Loppers snap shut when a branch parts, and this bracket holds the buffer that takes the blow, put at 4 kN. It sits on the rear face of the 4.5 mm upper arm, held by one 6 mm rivet; 14 mm below the rivet the arm has a lug 21 mm wide, its rear edge chamfered 4 mm, that can back the bracket. The buffer's 6 mm stud slides parallel to the arm's faces toward the rivet, its axis 9.5 mm in front of the arm's rear face, with a 17 mm washer on the side of the blow and a 9 mm retaining end on the other; 50,000 a year, for outdoor use.

I make an angle: a plate behind the arm, and a shelf that comes forward under the lug. The blow pushes the shelf up against the lug, which carries it and stops the bracket swivelling on its single rivet. The stud is 5 mm beyond the lug's front edge, so the shelf bends with 4,000 × 5 = 20 N·m. At 21 mm wide and 3.04 mm thick it sees about 620 MPa, which calls for hardened C45.

The inside bend radius is 4.6 mm, 1.5 thicknesses, and it passes the lug's chamfer. The stud's hole is 6.4 mm, for a free slide. Its edge is only 1.7 mm from the bend, so I drill it to size after bending. A progressive die does the rest, and zinc follows hardening. The free corners are well rounded for the hands.

CAD program (CadQuery, mm):

```python
"""Bumper bracket."""

import cadquery as cq

BRACKET_T, BRACKET_W, SHELF_DROP = 3.04, 21, 14
BRACKET_R, BRACKET_TOP, STUD_Z = 4.6, 9.5, 9.5
BRACKET_RIVET = 6
STUD_D = 6
BRACKET_HOLE, STUD_HOLE = BRACKET_RIVET + 0.1, STUD_D + 0.4

bend, end = -SHELF_DROP, STUD_Z + BRACKET_W / 2

bracket = (
    cq.Workplane("YZ")
    .moveTo(BRACKET_TOP, 0)
    .lineTo(bend + BRACKET_R, 0)
    .tangentArcPoint((bend, BRACKET_R), relative=False)
    .lineTo(bend, end)
    .lineTo(bend - BRACKET_T, end)
    .lineTo(bend - BRACKET_T, BRACKET_R)
    .tangentArcPoint((bend + BRACKET_R, -BRACKET_T), relative=False)
    .lineTo(BRACKET_TOP, -BRACKET_T)
    .close()
    .extrude(BRACKET_W / 2, both=True)
)
bracket = bracket.edges("|Y").edges(">Z").fillet(BRACKET_W / 2 - 1)
bracket = bracket.edges("|Z").edges(">Y").fillet(BRACKET_TOP - 2)

rivet_hole = cq.Workplane("XY").circle(BRACKET_HOLE / 2).extrude(BRACKET_T, both=True)
stud_hole = (
    cq.Workplane("XZ", origin=(0, 0, STUD_Z))
    .circle(STUD_HOLE / 2)
    .extrude(2 * SHELF_DROP)
)

result = bracket.cut(rivet_hole).cut(stud_hole)
```
